- Drives a gripper's rod from a double-acting air cylinder. Datum: the front stop face.
- Cylinder: 29.975 mm bore. The piston stops on a flat wall in front and, 5.1 mm further back, on a flat plug; these stops lie 14.6 mm apart.
- Air enters at the edge of the bore at each end and must reach the piston face at once.
- Rod: 9.94 mm across, end face 1.5 mm behind the datum, fixed by an M5 × 10 button-head bolt (head 9.5 × 2.75 mm) over a 9 × 1 mm sealing washer. At least 6 mm of thread must engage.
- The plug's 8 mm nose enters the piston's back by 1.8 mm.
- Carries an O-ring, 26 × 2, and a split magnet ring, 29.5 × 21 × 2.4 mm, read from outside.
- The rod can tip the rim by up to 0.1 mm.
- 0.6 MPa: 424 N forward, 377 N back. 500 a year.

The magnet must be read through the housing, so the piston should not be magnetic. Aluminium 6061-T6 is also light and quick to turn. Rim, grooves and rod seat come from one chucking and so run true to each other.

The rim is 29.7 mm, which leaves 0.14 mm a side. That exceeds the 0.1 mm of tipping, so only the seal meets the bore. The seal's groove is 26.6 mm across and squeezes the cord by about 15 %. Lands of 1 mm separate seal, magnet and end faces.

Bosses of 16 mm form the stops, 1 mm high in front and 0.5 mm behind. They leave a ring of room into which the air can spread. At 424 N the front one bears under 4 MPa.

The bolt's head sits in a room 10.5 mm wide and 5.8 mm deep, clear of the plug's nose by 0.25 mm. A 2.2 mm web remains under the washer, so 6.8 mm of bolt reaches into the rod.

The model, in FreeCAD:

```python
"""Piston. z = 0 is its front stop face"""

import FreeCAD as App
import Part
from FreeCAD import Vector

BREAK = 0.3  # small chamfers
ROD_PLAY = 0.06
M5_CLEAR = 5.5
BORE = 30
ROD_BORE = 10  # guides rod and piston through the whole dividing wall
PISTON_GROOVE_D = 26.6
SEAL_GROOVE = 2.5
ROD_D = ROD_BORE - ROD_PLAY
PISTON_D, PISTON_LENGTH = BORE - 0.3, 9.5  # only its seal meets the bore, even with the rod tipped in its guide
STOP_D, FRONT_STOP, REAR_STOP = 16, 1, 0.5  # the stop bosses leave a ring of room for the air
ROD_SEAT_D, ROD_SEAT = ROD_D + 0.03, 1.5
BOLT_ROOM_D, BOLT_ROOM = 10.5, 5.8
PISTON_LAND = 1  # before, between and behind the two grooves
MAGNET_BORE = 21
MAGNET_GROOVE = 2.5
PISTON_SEAL_AT = FRONT_STOP + PISTON_LAND + SEAL_GROOVE / 2
MAGNET_AT = PISTON_LENGTH - REAR_STOP - PISTON_LAND - MAGNET_GROOVE / 2

rear = Vector(0, 0, -PISTON_LENGTH)

stops = Part.makeCylinder(STOP_D / 2, PISTON_LENGTH, rear)
piston = Part.makeCylinder(PISTON_D / 2, PISTON_LENGTH - FRONT_STOP - REAR_STOP, Vector(0, 0, REAR_STOP - PISTON_LENGTH))
piston = piston.makeChamfer(BREAK, [e for e in piston.Edges if isinstance(e.Curve, Part.Circle)])
piston = piston.fuse(stops).removeSplitter()

# Grooves for seal and magnet
for diameter, width, at in (
    (PISTON_GROOVE_D, SEAL_GROOVE, PISTON_SEAL_AT),
    (MAGNET_BORE, MAGNET_GROOVE, MAGNET_AT),
):
    base = Vector(0, 0, -at - width / 2)
    groove = Part.makeCylinder(BORE, width, base).cut(Part.makeCylinder(diameter / 2, width, base))
    piston = piston.cut(groove)

# Seat for the rod in front, room for the bolt's head behind
piston = piston.cut(Part.makeCylinder(M5_CLEAR / 2, PISTON_LENGTH, rear))
piston = piston.cut(Part.makeCylinder(ROD_SEAT_D / 2, ROD_SEAT, Vector(0, 0, -ROD_SEAT)))
piston = piston.cut(Part.makeCylinder(BOLT_ROOM_D / 2, BOLT_ROOM, rear))
ends = [
    e
    for e in piston.Edges
    if isinstance(e.Curve, Part.Circle)
    and e.Curve.Radius < STOP_D / 2 - 0.1
    and (abs(e.Curve.Center.z) < 1e-4 or abs(e.Curve.Center.z + PISTON_LENGTH) < 1e-4)
]
piston = piston.makeChamfer(BREAK, ends)

result = piston
Part.show(result)
```
